On the welded bed of a shell positioner, this part gives one of the two feed rails a true seat above the 20 mm top plate. The rail is a size 30 profile guide, 28 mm wide and 2760 mm long, held by 35 M8 screws at 80 mm pitch about its middle, which enter the seat by 11 mm; it is aligned by running the carriage along it, so it needs no side stop, and two guide blocks load it with up to 4 kN each. The bed is straight only to 1.5 mm, a levelled part can be set on it within 0.2 mm, any welding on it bows it by about 0.15 mm, the works has a long grinder but no planer mill, and one piece is needed a year.

The bed is too crooked to carry a rail, and grinding 1.5 mm off it would take too long. So the seat is a separate strip, sawn from 80 x 20 mm S235 flat bar, which welds readily to the bed.

It is levelled first and then stitch-welded. The remaining errors of 0.2 and 0.15 mm clean up within a 0.5 mm grind, which leaves 19.5 mm.

The width of 80 mm leaves 26 mm on each side of the rail, so the stitches stay away from the rail. At 2780 mm the strip runs 10 mm past each end of the rail.

The 35 threads are 13 mm deep for screws that enter 11 mm. Their core holes stop about 2 mm short of the underside. The top is otherwise plain, since the carriage sets this rail's line.

The model, in CadQuery:

```python
"""X rail strip."""

import cadquery as cq

GROUND = 0.5  # comes off each ground face
T20 = 20 - GROUND
G30_PITCH, G30_M = 80, 8  # ISO 12090 size 30 rail
M8_PITCH = 1.25
X_RAIL_N = 35
X_STRIP = (2780, 80)


def tapped_hole(m, pitch, depth):
    """A thread at its major diameter; its core hole is two pitches deeper, and has the drill's point."""
    core, deep = round(m - pitch + 0.01, 1), depth + 2 * pitch
    return (
        cq.Workplane("XZ")
        .polyline(
            [
                (0, 0),
                (m / 2, 0),
                (m / 2, -depth),
                (core / 2, -depth),
                (core / 2, -deep),
                (0, -deep - 0.3 * core),
            ]
        )
        .close()
        .revolve(360, (0, 0), (0, 1))
        .val()
    )


thread = tapped_hole(G30_M, M8_PITCH, 13)

result = (
    cq.Workplane("XY")
    .box(*X_STRIP, T20, centered=(True, True, False))
    .faces(">Z")
    .workplane(origin=(0, 0, T20))
    .rarray(G30_PITCH, 1, X_RAIL_N, 1)
    .cutEach(lambda loc: thread.moved(loc), True)
)
```
